- Job: seal the joint between a servo motor's rear bracket and the cover over its optical encoder, against dust and splashes.
- Datum: motor axis. Screw positions repeat every 90°.
- Cover rim: 59.6 mm square, each corner cut away 10.2 mm both ways, R5 inside.
- Cover opening: 55.6 mm across flats. It steps in to 5.7 mm inside each cover-screw centre (R4.7) and 4.6 mm inside each body-screw centre (R4.6), with R2.5 where the steps meet.
- Cover screws at (16, 26) run through 5.6 mm round stops, which hold the faces 1.2 mm apart.
- Body-screw heads at (-16.4, 26) lie in bracket pockets open to the outside, reaching 3.1 mm inward from the screw centres.
- The encoder inside is 46.4 mm in diameter.
- The seal must not slip sideways as the cover closes.
- Body at about 70 °C, with traces of bearing grease.
- 50,000 a year.

The stops fix the gap at 1.2 mm, so the free thickness sets the squeeze. I make it 1.5 mm: (1.5 - 1.2) / 1.5 = 20%, however hard the screws are tightened.

NBR stands the grease and the 70 °C. The ring follows the cover's rim, 2 mm wide along the flats. It passes inside all eight screws, because the pockets and screw holes are open to the outside. That leaves 1.5 mm of sealing width beside the pockets and about 1.4 mm at the corner flutes, the narrowest places. The 5.8 mm holes clear the stops by 0.1 mm all round, so the rubber is not caught under them.

A ring this narrow could shift sideways on the rim during closing. Four lips, 18 mm long and 1 mm thick, stand 1.5 mm up against the cover's inner walls and hold it in line. They stay 3.6 mm clear of the encoder. A ring cut from flat sheet would have no lips, so I mould ring and lips in one piece.

The model, in CadQuery:

```python
"""Cover gasket."""

import cadquery as cq

BODY_SIDE = 59.6
FLUTE_DEPTH = 10.2
FLUTE_R = 5
BODY_SCREW, COVER_SCREW = (-16.4, 26), (16, 26)
POCKET_ROOM, NOTCH_ROOM, NOTCH_R, LOBE_WALL = 3.1, 4.2, 3.2, 1.5
COVER_WALL, GASKET_T, COVER_STOP_D = 2, 1.5, 5.6


def pinwheel(spot):
    x, y = spot
    return [(x, y), (-y, x), (-x, -y), (y, -x)]


def reach(edge):
    center = edge.Center()
    return max(abs(center.x), abs(center.y))


def fluted(side):
    """The body's section: a square whose corners are fluted for the mounting screws."""
    flutes = (
        cq.Workplane("XY")
        .rarray(side, side, 2, 2)
        .rect(2 * FLUTE_DEPTH, 2 * FLUTE_DEPTH)
        .extrude(GASKET_T)
        .edges("|Z")
        .fillet(FLUTE_R)
    )
    return (
        cq.Workplane("XY")
        .rect(side, side)
        .extrude(GASKET_T)
        .cut(flutes)
        .edges("|Z")
        .filter(lambda e: reach(e) > side / 2 - 0.01)
        .fillet(1)
    )


def notches(spot, room, radius):
    """Four notches round the heads of a pinwheel of screws, open to the flat and to the flute."""
    size, (x, y) = 22, spot
    shift = size / 2 - room
    return (
        cq.Workplane("XY")
        .pushPoints(pinwheel((x + shift * x / abs(x), y + shift)))
        .rect(size, size)
        .extrude(GASKET_T)
        .edges("|Z")
        .fillet(radius)
    )


def cover_room():
    """The inside of cover and gasket; the wall passes inside all eight screws."""
    room = (
        cq.Workplane("XY")
        .rect(BODY_SIDE - 2 * COVER_WALL, BODY_SIDE - 2 * COVER_WALL)
        .extrude(GASKET_T)
        .cut(notches(COVER_SCREW, NOTCH_ROOM + LOBE_WALL, NOTCH_R + LOBE_WALL))
        .cut(notches(BODY_SCREW, POCKET_ROOM + LOBE_WALL, POCKET_ROOM + LOBE_WALL))
    )
    room = room.edges("|Z").sort(lambda e: abs(e.Center().x * e.Center().y))[-4:].fillet(2.5)
    return room.edges("|Z").sort(reach)[-8:].fillet(1.2)


ribs = (
    cq.Workplane("XY")
    .polarArray(BODY_SIDE / 2 - COVER_WALL - 1 / 2, 0, 360, 4)
    .rect(1, 18)
    .extrude(2 * GASKET_T)
)
holes = (
    cq.Workplane("XY")
    .pushPoints(pinwheel(COVER_SCREW))
    .circle((COVER_STOP_D + 0.2) / 2)
    .extrude(GASKET_T)
)

result = fluted(BODY_SIDE).cut(cover_room()).union(ribs).cut(holes)
```
